The visible rear top of a robotic mower, on a given skin: 275 mm high in the middle, 235 mm at the tail. Datum: ground under the drive axle's middle; x right, y forward.
- The skirt lies 4.5 mm under the skin. Its four 4 mm screws come from below at (-135, 90), (140, 70) and (±120, -85), with seats 16 mm under the skin.
- Front cover: seam at y = 122, 6 mm wide.
- Dial bezel: 112.6 mm across, at (48, 99).
- Stop paddle: x = ±70, y = -139 to -58, from z = 225 up; it tilts 6°, and a hand grips it from behind.
- Dock tongue: 120 × 24 mm, centred at z = 187, enters the tail.
- Keypad: foil 130 × 31 mm at (0, 5), keys 23 mm across at x = ±49.5, four lamps. Board top at z = 262.6, its 3 mm screws at (±30, 26) and (±30, -16).
- Sun and rain for years; no paint. 20,000 a year.

Unpainted and always in the sun, the cover is moulded in coloured ASA, which keeps its colour and toughness. The wall is 3 mm, which leaves 1.5 mm to the skirt. A lip 13 mm deep at the outer edge hides that gap and stiffens the rim.

The paddle gets a walled well, about 4 mm clear, or 1.2 mm at two ribs, so that it can tilt. The well runs open into the tail window, which lets the hand in above and the dock's tongue below. The window is 144 mm wide at the tongue and narrows to 100 mm lower down. A bar below it ties the two sides together.

The keypad lies in a flat recess with a 2.5 mm floor, pierced for keys and lamps, so the foil sits protected. Bosses hang from the wall to the skirt's seats and the board, so every screw comes from below and none shows. The bezel has 1 mm all round.

CAD program (FreeCAD, mm):

```python
"""Rear cover."""

import FreeCAD as App
import Part
from FreeCAD import Vector
from math import atan2, cos, hypot, radians, tan

WALL = 3
DRAFT = 1
DIAL = (48, 99)
HOOD_PLAN = [(0, -148), (45, -148), (87, -147), (113, -141), (140, -127), (165, -100), (178, -68), (184, -35), (188, 13), (191, 68), (190, 122),
             (187, 166), (181, 211), (168, 277), (145, 351), (123, 396), (97, 426), (58, 448), (0, 457)]
HOOD_ROWS = [(-170, 227, 3, 14), (-147, 235, 3, 18), (-125, 243, 4, 22), (-99, 254, 4.5, 25), (-68, 264, 3.8, 19), (-44, 270, 3, 12), (-15, 274, 2.5, 7), (13, 275, 2.5, 7),
             (44, 274.5, 2.8, 11), (68, 273, 3.2, 17), (90, 271.5, 3.4, 22), (122, 269, 3.8, 26), (166, 263, 5.5, 27), (211, 254, 7.5, 27), (277, 236, 10, 28), (351, 208, 12.5, 30),
             (398, 186, 13, 30), (426, 171, 13, 30), (456, 152, 13, 30), (480, 135, 13, 30)]
SPOKES = 64
STRIDE = 8  # spokes to an edge
LIP = 13
LIP_LEAN = 2
CREASE_R = 4
COLLAR_R, COLLAR_Z, COLLAR_RUN = 57, 273.5, 31
SEAM_Y, SEAM_GAP = 122, 6
KEYPAD_Y, KEYPAD_Z, KEYPAD_L, KEYPAD_W, KEY_X, KEY_D = 5, 273, 130, 31, 49.5, 23
LAMPS = [(0, 12, 16), (-24, -2, 9), (0, -2, 9), (24, -2, 9)]  # x, y, length
KEYPAD_SCREWS = [(x, KEYPAD_Y + y) for x in (-30, 30) for y in (-21, 21)]
NOTCH = [(-74, -190, 4), (74, -190, 4), (73, -80, 26), (46, -53, 22), (-46, -53, 22), (-73, -80, 26)]
NOTCH_Z, TAIL_X, TAIL_Z, TAIL_BAR, TAIL_SILL = 217, 87, 124, 14, 50
WELL_RIB, WELL_RIB_Z = (71.2, 80, -92, -82), 246  # beside the paddle
TAIL = [(-146.5, 227), (-150.5, 218), (-160.5, 180), (-165.5, 145), (-166.5, TAIL_Z)]
REAR_COVER_SCREWS = [(-135, 90), (140, 70), (-120, -85), (120, -85)]
WELL_DEPTH = 16
BIG, SMALL = (3.2, 8, 4.5), (2.4, 6, 3.4)
BOARD_T = 1.6
KEYPAD_BOARD_Z = 261
UP = Vector(0, 0, 1)


def both(x, y):
    return [(x, y), (-x, y)]


def mirrored(corners):
    return [(-c[0], *c[1:]) for c in reversed(corners)]


def rect(x0, x1, y0, y1, r=0):
    (x0, x1), (y0, y1) = sorted((x0, x1)), sorted((y0, y1))
    return [(x0, y0, r), (x1, y0, r), (x1, y1, r), (x0, y1, r)]


def oblong(x, y, length, width, r=None):
    return rect(x - length / 2, x + length / 2, y - width / 2, y + width / 2, min(length, width) / 2 - 0.2 if r is None else r)


def walk(corners, inset):
    """Each corner (x, y, radius) of an anticlockwise outline, drawn in by inset: its point, the ways in and out, the turn, its radius."""
    points = [Vector(c[0], c[1], 0) for c in corners]
    for i, p in enumerate(points):
        a, b = (p - points[i - 1]).normalize(), (points[(i + 1) % len(points)] - p).normalize()
        yield p + Vector(-a.y - b.y, a.x + b.x, 0) * (inset / (1 + a.dot(b))), a, b, atan2(a.cross(b).z, a.dot(b)), corners[i][2]


def outline_edges(corners, z=0, inset=0):
    """Lines and corner arcs at height z."""
    stops, edges = [], []
    for p, a, b, turn, r in walk(corners, inset):
        p = p + Vector(0, 0, z)
        if r:
            r = max(r - inset * (1 if turn > 0 else -1), 0.4)
            back = r * tan(abs(turn) / 2)
            stops.append((p - a * back, p + (b - a).normalize() * (r * (1 / cos(turn / 2) - 1)), p + b * back))
        else:
            stops.append((p, None, p))
    for (start, middle, end), following in zip(stops, stops[1:] + stops[:1]):
        if middle is not None:
            edges.append(Part.Arc(start, middle, end).toShape())
        edges.append(Part.LineSegment(end, following[0]).toShape())
    return edges


def outline(corners, z=0, inset=0):
    return Part.Wire(outline_edges(corners, z, inset))


def spline(points, start, end):
    """A smooth edge through points, one unit of parameter apart, with the given derivatives at its ends."""
    sweep = [(0, start)]
    for before, after in zip(points, points[2:]):
        c = 1 / (4 - sweep[-1][0])
        sweep.append((c, ((after - before) * 3 - sweep[-1][1]) * c))
    slopes = [end]
    for c, d in reversed(sweep):
        slopes.append(d - slopes[-1] * c)
    slopes.reverse()
    ahead = [p + m * (1 / 3) for p, m in zip(points, slopes)]
    behind = [p - m * (1 / 3) for p, m in zip(points, slopes)]
    last = len(points) - 1
    poles = [points[0], ahead[0]] + [ahead[i] * 2 - behind[i + 1] for i in range(1, last)] + [behind[last], points[last]]
    curve = Part.BSplineCurve()
    curve.buildFromPolesMultsKnots(poles, [4] + [1] * (last - 1) + [4], [float(i) for i in range(last + 1)], False, 3)
    return curve.toShape()


def block(corners, z0, z1, draft=DRAFT, inset=0):
    """An outline extruded up or down from z0, narrowing by the draft."""
    return Part.makeLoft([outline(corners, z0, inset), outline(corners, z1, inset + abs(z1 - z0) * tan(radians(draft)))], True, True)


def turned(profile, at=(0, 0)):
    """A profile of (radius, z) revolved about the upright through at."""
    face = Part.Face(Part.makePolygon([Vector(r, 0, z) for r, z in profile + profile[:1]]))
    return face.revolve(Vector(0, 0, 0), UP, 360).translated(Vector(at[0], at[1], 0))


def peg(at, d, z0, z1, draft=0.6):
    """A round boss or core pin, d across at z0."""
    return turned([(0, z0), (d / 2, z0), (d / 2 - abs(z1 - z0) * tan(radians(draft)), z1), (0, z1)], at)


def bore(at, d, z0, z1):
    return peg(at, d, z0, z1, 0)


def pilot(at, mouth, floor, size=BIG):
    """The cored hole of a thread-forming screw, with its lead-in."""
    r, way = size[0] / 2, 1 if floor > mouth else -1
    return turned([(0, mouth), (r + 0.5, mouth), (r, mouth + 0.6 * way), (r - abs(floor - mouth) * 0.009, floor), (0, floor)], at)


def slab(profile, x0, x1):
    """A side profile of (y, z), extruded along x."""
    face = Part.Face(Part.makePolygon([Vector(x0, y, z) for y, z in profile + profile[:1]]))
    return face.extrude(Vector(x1 - x0, 0, 0))


def sewn(*bands):
    """The solid inside bands of rings, each band lofted smoothly; the first and the last ring are flat and are capped."""
    faces = [Part.Face(bands[0][0])]
    for band in bands:
        if len(band) > 2:
            faces += Part.makeLoft(band, False, False, False, 8).Faces
        else:
            faces += [Part.makeRuledSurface(a, b) for a, b in zip(band[0].Edges, band[1].Edges)]
    faces.append(Part.Face(bands[-1][-1]))
    skin = Part.makeCompound(faces)
    skin.sewShape()
    solid = Part.Solid(skin.Shells[0])
    if not solid.isValid():
        solid.fix(1e-7, 1e-7, 1e-7)
    return solid


def smooth(table, y):
    """The other columns of a table at y, on a smooth curve through its rows."""
    i = min(max(sum(row[0] <= y for row in table) - 1, 0), len(table) - 2)
    before, a, b, after = table[max(i - 1, 0)], table[i], table[i + 1], table[min(i + 2, len(table) - 1)]
    h = b[0] - a[0]
    t = (y - a[0]) / h
    return [(1 + 2 * t) * (1 - t) ** 2 * a[k] + t * t * (3 - 2 * t) * b[k]
            + h * t * (1 - t) * ((1 - t) * (b[k] - before[k]) / (b[0] - before[0]) - t * (after[k] - a[k]) / (after[0] - a[0])) for k in range(1, len(a))]


def hood_z(x, y):
    """Height of the green surface, with the collar that it throws up round the dial."""
    crown, square, sixth = smooth(HOOD_ROWS, y)
    z = crown - square * (x / 100) ** 2 - sixth * (x / 190) ** 6
    return z + (COLLAR_Z - z) * max(1 - (hypot(x - DIAL[0], y - DIAL[1]) - COLLAR_R) / COLLAR_RUN, 0) ** 2.5


def hood_normal(x, y):
    return Vector(hood_z(x - 1, y) - hood_z(x + 1, y), hood_z(x, y - 1) - hood_z(x, y + 1), 2).normalize()


def under_hood(x, y, depth):
    return Vector(x, y, hood_z(x, y) - depth / hood_normal(x, y).z)


def spokes():
    """Evenly spaced points on the hood's lower edge, each with its outward direction."""
    curve = Part.BSplineCurve()
    curve.interpolate([Vector(x, y, 0) for x, y in HOOD_PLAN + mirrored(HOOD_PLAN[1:-1])], PeriodicFlag=True)
    plan = curve.toShape()
    found = []
    for k in range(SPOKES):
        u = plan.getParameterByLength((k + 3.5) / SPOKES % 1 * plan.Length)
        p, out = plan.valueAt(u), plan.tangentAt(u).cross(UP)
        crease = p - out * LIP_LEAN
        found.append((Vector(p.x, p.y, hood_z(crease.x, crease.y) - LIP), out))
    return found


hood_spokes = spokes()


def ring(points):
    """A closed smooth wire through a point on each spoke, with a new edge at every STRIDE-th point."""
    p = list(points)
    ways = [((p[(k + 1) % SPOKES] - p[k - 1]) * 8 - p[(k + 2) % SPOKES] + p[k - 2]) * (1 / 12) for k in range(SPOKES)]
    p, ways = p + p[:1], ways + ways[:1]
    return Part.Wire([spline(p[i:i + STRIDE + 1], ways[i], ways[i + STRIDE]) for i in range(0, SPOKES, STRIDE)])


def edge_ring(out, rise=0, z=None):
    """The hood's lower edge moved outward and up, or laid flat at z."""
    return ring([Vector(p.x, p.y, p.z + rise if z is None else z) + n * out for p, n in hood_spokes])


def hood_bands(depth, lip_end):
    """Crown, rounded crease and lip of the surface that lies depth under the green one."""
    r, centre = max(CREASE_R - depth, 1.5), Vector(DIAL[0], DIAL[1], 0)
    crowns, creases = [], []
    for p, n in hood_spokes:
        corner, start = [under_hood(*tuple(p - n * (LIP_LEAN + depth + back))[:2], depth) for back in (0, r)]
        end = corner + Vector(0, 0, -r) + n * (r * LIP_LEAN / LIP)
        way = Vector(start.x, start.y, 0) - centre
        length = way.Length
        way.normalize()
        steps = [COLLAR_R + 60 * t + (length - COLLAR_R - 60) * (2.2 * t * t - 1.2 * t ** 3) for t in [j / 15 for j in range(1, 15)]]
        first = centre + way * COLLAR_R + Vector(0, 0, COLLAR_Z - depth)
        crowns.append([first, *[under_hood(*tuple(centre + way * s)[:2], depth) for s in steps], start])
        creases.append([start * (1 - t) ** 2 + corner * (2 * t * (1 - t)) + end * (t * t) for t in (0, 0.5, 1)])
    crown, crease = [[ring(points) for points in zip(*rows)] for rows in (crowns, creases)]
    return [crown, crease, [crease[-1], lip_end]]


def chain(bands, *rings):
    """The bands, continued straight from ring to ring."""
    rings = [bands[-1][-1], *rings]
    return bands + [list(pair) for pair in zip(rings, rings[1:])]


def hood_outside():
    return sewn(*chain(hood_bands(0, edge_ring(0)), edge_ring(-6), edge_ring(-6, z=110)))


def hood_room():
    return sewn(*chain(hood_bands(WALL, edge_ring(0.3 - WALL, -2)), edge_ring(0, z=100)))


def notch_body(grow, z):
    """The well of the stop paddle from z up, flared where it breaks through the hood."""
    plan = outline_edges(NOTCH, 0, -grow)
    total = sum(edge.Length for edge in plan)
    start = plan[0].Length + plan[1].Length / 2  # the middle of the side at the tail
    places = []
    for k in range(SPOKES):
        way = (start + total * k / SPOKES) % total
        for edge in plan:
            if way <= edge.Length:
                break
            way -= edge.Length
        u = edge.getParameterByLength(way)
        places.append((edge.valueAt(u), edge.tangentAt(u).cross(UP)))

    def level(out, z):
        return ring([p + n * out + Vector(0, 0, z) for p, n in places])

    def along(out, rise):
        return ring([p + n * out + Vector(0, 0, hood_z(p.x, max(p.y, -160)) + rise - grow / 2) for p, n in places])

    return sewn(*chain([[level(-1, z), along(2, -8)]], along(11, 3), level(13, 300)))


def hung(at, z, depth, d, draft=0.6):
    """A boss, d across at z, that runs up into the wall whose middle lies depth under the green surface."""
    above = Part.makeBox(60, 60, 60, Vector(-30, -30, 0))
    place = App.Placement(under_hood(*at, depth), App.Rotation(UP, hood_normal(*at)))
    return peg(at, d, z, hood_z(*at) + 12, -draft).cut(above.transformed(place.toMatrix()))


def well_z(at):
    return round(hood_z(*at)) - WELL_DEPTH


def cover_pilot(at):
    return pilot(at, well_z(at), well_z(at) + WELL_DEPTH - 4)


def hood_shell():
    room = hood_room().cut(notch_body(WALL, NOTCH_Z))
    return hood_outside().cut(room).cut(bore(DIAL, 2 * COLLAR_R + 0.6, 200, 300))


def seam_cut():
    """All that lies beyond the cover's edge at the seam."""
    return block(rect(-260, 260, SEAM_Y - SEAM_GAP / 2, SEAM_Y + 400), 90, 320, 0)


def tail_inner_face():
    return [(y + (1 if z > 220 else 3), z) for y, z in reversed(TAIL)]


def tail_frame():
    """The green frame round the dock's opening."""
    return slab(TAIL + tail_inner_face(), -100, 100).common(block(rect(-TAIL_X, TAIL_X, -200, -100), TAIL_Z - 1, 240))


def tail_window():
    sides, corners = [block(rect(-half, half, -200, -120), TAIL_Z + TAIL_BAR, NOTCH_Z + 5, -lean) for half, lean in ((72, 0.7), (TAIL_SILL, 33))]
    return sides.common(corners)


def keypad_holes(z0, z1, play):
    keys = [bore(at, KEY_D + 2 * play, z0, z1) for at in both(KEY_X, KEYPAD_Y)]
    return keys + [block(oblong(x, y, length, 6, 1.5), z0, z1, 0, -play) for x, y, length in LAMPS]


panel = oblong(0, KEYPAD_Y, KEYPAD_L, KEYPAD_W)
cover = hood_shell().cut(seam_cut())
cover = cover.fuse(tail_frame())
cover = cover.cut(notch_body(0, NOTCH_Z - 1))
cover = cover.cut(tail_window())
rib_room = notch_body(WALL / 2, NOTCH_Z)
cover = cover.fuse([block(turn(rect(*WELL_RIB, 1)), NOTCH_Z + 0.5, WELL_RIB_Z, 0.6).common(rib_room) for turn in (list, mirrored)])
cover = cover.fuse(block(panel, KEYPAD_Z - 2.5, KEYPAD_Z - 0.3, -10, -2))
cover = cover.fuse([hung(at, well_z(at), WALL / 2, 7.6) for at in REAR_COVER_SCREWS] + [hung(at, KEYPAD_BOARD_Z + BOARD_T, WALL / 2, 5.6) for at in KEYPAD_SCREWS])
cover = cover.cut(block(panel, KEYPAD_Z, KEYPAD_Z + 4, -10, -0.3))
cover = cover.cut(keypad_holes(KEYPAD_Z - 4, KEYPAD_Z + 1, 0.3))
cover = cover.cut([cover_pilot(at) for at in REAR_COVER_SCREWS] + [pilot(at, KEYPAD_BOARD_Z + BOARD_T, KEYPAD_Z - 1.5, SMALL) for at in KEYPAD_SCREWS])

result = cover
Part.show(result)
```
